If a four-seat aircraft ends up on its roof, two hoops hold it off the passengers; design the front one. Half of 12.7 kN then rests on its crown. From the centreline (x) and the ground (z), the roof skin's inside passes through about x 0, z 1,734; x ±304, z 1,723; x ±577, z 1,603 and x ±689, z 1,240. The feet stand against a cabin wall; on its far side lies a cross spar whose top is at z 803, with M8 bolts at x ±690, z 765. Roof rails, 55 mm deep, butt against its face at x ±554. A 30 mm wide, 0.5 mm thick seam tape runs under the skin at x ±570. Passengers look forward through the hoop, so it has to leave the middle open. One per aircraft, 30 a year.

A straight beam across the cabin would see 6.35 kN × 1.38 m/4 = 2.2 kNm. An arch whose feet are tied by the spar sees about half of that. A half circle of 0.69 m radius would see only 0.182 × 6.35 × 0.69 = 0.8 kNm, but this arch is squarer, and its middle line rises 0.94 m above the bolts. With x and y measured from a bolt along that line, the spar holds the feet in with 3.175 × ∫xy ds/∫y² ds = 3.175 × 0.237/0.673 = 1.12 kN, which leaves 2.19 − 1.12 × 0.94 = 1.1 kNm at the crown. A section 65 mm deep and 9.53 mm thick has 6.7 cm³, so in 6061-T6 it yields at about 1.6 kNm. That is a factor of 1.4 at the crown, not two, so nothing may be welded on there. Welding the rails on softens the metal beside them to a yield of about 110 MPa. There the moment is 1.12 × 0.82 − 3.175 × 0.14, or about 0.5 kNm, and the 60 mm left under a tape's notch has 5.7 cm³: some 90 MPa, so it holds, with a factor of only 1.2.

The whole arch is one laser-cut plate, with no bent tube and no joint at the crown. Its outer edge follows the skin, so that the roof can be bonded to it, with a shallow notch for each tape. The 65 mm depth also backs the full 55 mm of a rail. The legs run straight down past the spar to z 690, with an 8.5 mm hole in the middle of each.

The part in CadQuery (millimetres):

```python
"""Front roll hoop, drawn lying flat: x from the centreline, y the height above the ground. In the hull's lines, y runs aft and z up."""

import math
from functools import cache
from itertools import pairwise
import cadquery as cq


def sin(a):
    return math.sin(math.radians(a))


def cos(a):
    return math.cos(math.radians(a))


BOTH = (-1, 1)  # left and right, front and rear, lower and upper
BOND = 0.08
INNER_ROW = (1305, 1100)
TAPE_W = 30
WAIST_Z = 840  # upper and lower skins meet here
NOSE_Y, TAIL_Y, END_R = -2770, 2820, 10
HULL = [  # y, keel z, belly half width, wing root depth, edge x, edge y; then wing crown, cabin half width and roof z
    (-2755, 770, 130, 35, 190, -2750, 30, 130, 895),
    (-2660, 660, 330, 70, 480, -2640, 50, 300, 965),
    (-2500, 545, 580, 120, 860, -2520, 55, 450, 1015),
    (-2300, 440, 635, 165, 1290, -2450, 70, 540, 1075),
    (-2100, 360, 655, 195, 1610, -2350, 90, 580, 1175),
    (-1850, 300, 675, 200, 1750, -2010, 105, 610, 1325),
    (-1520, 268, 695, 195, 1770, -1500, 110, 660, 1590),
    (-1200, 256, 715, 195, 1765, -980, 110, 700, 1710),
    (-930, 254, 735, 195, 1610, -610, 105, 720, 1740),
    (-690, 254, 755, 195, 1250, -470, 90, 740, 1750),
    (-450, 254, 770, 195, 970, -330, 90, 760, 1750),
    (-150, 254, 770, 195, 820, -150, 90, 760, 1750),
    (300, 254, 755, 195, 805, 300, 90, 760, 1750),
    (590, 254, 735, 195, 850, 580, 90, 760, 1750),
    (790, 254, 715, 195, 1160, 640, 85, 735, 1725),
    (990, 256, 700, 195, 1600, 610, 100, 715, 1685),
    (1220, 260, 675, 195, 1780, 950, 110, 690, 1615),
    (1500, 276, 625, 195, 1760, 1550, 110, 650, 1490),
    (1800, 316, 555, 195, 1675, 2070, 105, 595, 1340),
    (2070, 405, 490, 185, 1500, 2450, 90, 530, 1210),
    (2320, 520, 420, 150, 1000, 2490, 65, 440, 1090),
    (2580, 660, 300, 90, 520, 2600, 50, 310, 985),
    (2795, 775, 130, 35, 190, 2790, 30, 130, 895),
]
LAST = len(HULL) + 1  # u counts stations along a line, from 0 at the nose
WAIST, RIDGE = 42, 84  # lines run from nose to tail, numbered up the right side from 0 at the keel
GIRTH = (0, 15, 29, 40, 49, 59, 71, 81, 90, 99, 109, 121, 131, 140, 151, 165, 180)  # where the control points lie on the round nose and tail
ROUND_FROM, ROUND_OVER = 2250, 450  # the wing roots fade into nose and tail
FLANK_Y, FLANK_RUN = 1000, 320  # between the wings the roots fade into the cabin's side
ROOF_X = 570
SPAR_Z = 765
SPAR_H = 76.2
SPAR_W = 25.4
SPAR_GAP = 105
SPAR_BOLT_X = 690
SPAR_TOP = SPAR_Z + SPAR_H / 2
FRAME_T = 1.9
HOOP_T = 9.53
FRAME_OFF = SPAR_GAP + SPAR_W + FRAME_T / 2  # a frame lies against each spar
CABIN_Y = INNER_ROW[1] - FRAME_OFF
HOOP_Y, HOOP_W, HOOP_FOOT, HOOP_LINE = CABIN_Y - (FRAME_T + HOOP_T) / 2, 65, 690, 63  # a hoop yields at 1.6 kNm


def other_side(p):
    return cq.Vector(-p.x, p.y, p.z)


def oval(y, keel, edge_x, edge_y, roof):
    """Control points of half a round section, from keel to roof."""
    slim = min(WAIST_Z - keel, roof - WAIST_Z)
    depth = lambda a: slim + abs(cos(a)) ** 0.5 * ((WAIST_Z - keel if a < 90 else roof - WAIST_Z) - slim)
    return [cq.Vector(edge_x * sin(a), y + (edge_y - y) * sin(a) ** 2, WAIST_Z - cos(a) * depth(a)) for a in GIRTH]


def station(y, keel, belly, under, edge_x, edge_y, crown, cabin, roof):
    """Control points of half a section: belly, wing underside, edge, wing top, cabin."""
    low, high, root, sill = WAIST_Z - under, WAIST_Z + 0.4 * crown, 1.03 * belly, 1.02 * cabin
    flank = max(0, 1 - (edge_x - sill) / FLANK_RUN) if abs(y) < FLANK_Y else 0
    wing = lambda x, f, z: cq.Vector(x + (edge_x - x) * f, y + (edge_y - y) * f, z)
    points = [
        *(cq.Vector(f * belly, y, keel + g * (low - keel)) for f, g in ((0, 0), (0.42, 0.04), (0.82, 0.17), (0.98, 0.58))),
        *(wing(root, f, low + g * under) for f, g in ((0, 0), (0.33, 0.27), (0.8, 0.7), (1, 0.8), (1, 1), (1, 1.2))),
        wing(sill, 0.88, WAIST_Z + crown), wing(sill, 0.35, WAIST_Z + 0.8 * crown * (1 + flank)), wing(sill, 0, high + 1.9 * crown * flank),
        *(cq.Vector(f * cabin, y, high + g * (roof - high)) for f, g in ((0.97, 0.4), (0.86, 0.92), (0.42, 1), (0, 1))),
    ]
    fade = min(max((abs(y) - ROUND_FROM) / ROUND_OVER, 0), 1)
    return [p * (1 - fade) + q * fade for p, q in zip(points, oval(y, keel, edge_x, edge_y, roof))]


def bspline_point(poles, u):
    """The point at u of a clamped cubic B-spline with a knot at each whole number."""
    spans = len(poles) - 3
    knots = [0, 0, 0, *range(spans + 1), spans, spans, spans]
    k = min(math.floor(u), spans - 1)
    near = poles[k : k + 4]
    for r in (1, 2, 3):
        for j in range(3, r - 1, -1):
            start, stop = knots[k + j], knots[k + j + 4 - r]
            f = (u - start) / (stop - start)
            near[j] = near[j - 1] * (1 - f) + near[j] * f
    return near[3]


@cache
def hull_lines():
    """Control points of each line, taken round the stations."""
    def girth(points):
        poles = [*map(other_side, points[:0:-1]), *points]
        spans = len(poles) - 3
        return [bspline_point(poles, spans * (1 + k / WAIST) / 2).toTuple() for k in range(WAIST + 1)]

    end = lambda y: oval(y, WAIST_Z - END_R, END_R, y, WAIST_Z + END_R)
    rows = [girth(s[:9]) + girth(s[:7:-1])[-2::-1] for s in (end(NOSE_Y), *(station(*row) for row in HULL), end(TAIL_Y))]
    beyond = lambda p, q: tuple(2 * a - b for a, b in zip(p, q))
    return [[beyond(*line[:2]), *line, beyond(line[-1], line[-2])] for line in zip(*rows)]


def line_coordinate(j, u, axis):
    """Of line j at u: a cubic B-spline. Lines under 0 or over RIDGE lie on the left."""
    if not 0 <= j <= RIDGE:
        return line_coordinate(-j if j < 0 else 2 * RIDGE - j, u, axis) * (1 if axis else -1)
    k = min(max(math.floor(u), 0), LAST - 1)
    t = u - k
    weights = ((1 - t) ** 3, 3 * t**3 - 6 * t * t + 4, 3 * t * (1 + t - t * t) + 1, t**3)
    return sum(w * pole[axis] for w, pole in zip(weights, hull_lines()[j][k : k + 4])) / 6


@cache
def batten(j, u):
    return cq.Vector(*(line_coordinate(j, u, axis) for axis in range(3)))


@cache
def hull_point(j, u, out=0.0):
    """A point on a line or midway between two, so far outside the hull."""
    if j % 1:
        return (hull_point(math.floor(j), u, out) + hull_point(math.ceil(j), u, out)) / 2
    j = int(j)
    if not out:
        return batten(j, u)
    return batten(j, u) + (batten(j, u + 0.001) - batten(j, u - 0.001)).cross(batten(j + 1, u) - batten(j - 1, u)).normalized() * out


@cache
def u_at(y, j=0):
    low, high = 0.0, float(LAST)
    for _ in range(20):
        u = (low + high) / 2
        low, high = (u, high) if sum(line_coordinate(k, u, 1) for k in (math.floor(j), math.ceil(j))) < 2 * y else (low, u)
    return high if y > TAIL_Y else low


def hull_section(y, t, first, last, out=-BOND):
    """Corners (x, z) of a plate, t thick, that fits the hull's right side at y between two lines."""
    def corner(j):
        u = u_at(y, j)
        narrow_side = math.copysign(t / 2, (hull_point(j, u, 1.0) - hull_point(j, u)).y)
        p = hull_point(j, u_at(y + narrow_side, j), out)
        return p.x, p.z

    return [corner(k / 2) for k in range(2 * first, 2 * last + 1)]


def read_off(line, a):
    """Where a line of (a, b) corners, or its nearest end drawn on, has that a."""
    (a0, b0), (a1, b1) = min(pairwise(line), key=lambda pair: abs(2 * a - pair[0][0] - pair[1][0]) - abs(pair[1][0] - pair[0][0]))
    return b0 + (b1 - b0) * (a - a0) / (a1 - a0)


def both_sides(half):
    return [*half, *((-x, z) for x, z in half[::-1] if x > 1)]


SPAR_BOLTS = [(side * SPAR_BOLT_X, SPAR_Z) for side in BOTH]


def tape_notch(edge, x):
    """Clears a seam tape that crosses a plate's edge at x, on both sides."""
    a, b = ((end, read_off(sorted(edge), end)) for end in (x - TAPE_W / 2, x + TAPE_W / 2))
    slope = math.degrees(math.atan2(b[1] - a[1], b[0] - a[0]))
    notch = cq.Workplane("XY").pushPoints([(x, (a[1] + b[1]) / 2)]).slot2D(math.dist(a, b) + 8, 8, slope).extrude(HOOP_T)
    return notch.mirror("YZ", union=True)


end = -1

side = SPAR_BOLT_X + HOOP_W / 2
arch = hull_section(end * HOOP_Y, HOOP_T, HOOP_LINE - 6, RIDGE)
inside = [(p.x, p.z) for j in range(HOOP_LINE + 3, RIDGE + 1, 3) for p in [hull_point(j, u_at(end * HOOP_Y, j), -HOOP_W)] if p.x < side - HOOP_W - 10]
knee = (side - HOOP_W, SPAR_TOP)

opening = (
    cq.Workplane("XY")
    .spline(both_sides([knee, *inside]), tangents=[(0, 1), (0, -1)])
    .lineTo(-knee[0], 0)
    .lineTo(knee[0], 0)
    .close()
    .extrude(HOOP_T)
)
hoop = (
    cq.Workplane("XY")
    .polyline(both_sides([(arch[0][0], HOOP_FOOT), *arch]))
    .close()
    .extrude(HOOP_T)
    .intersect(cq.Workplane("XY").rect(2 * side, 4000).extrude(HOOP_T))
    .cut(opening)
    .cut(tape_notch(arch, ROOF_X))
    .cut(cq.Workplane("XY").pushPoints(SPAR_BOLTS).circle(8.5 / 2).extrude(HOOP_T))
)

result = hoop
```
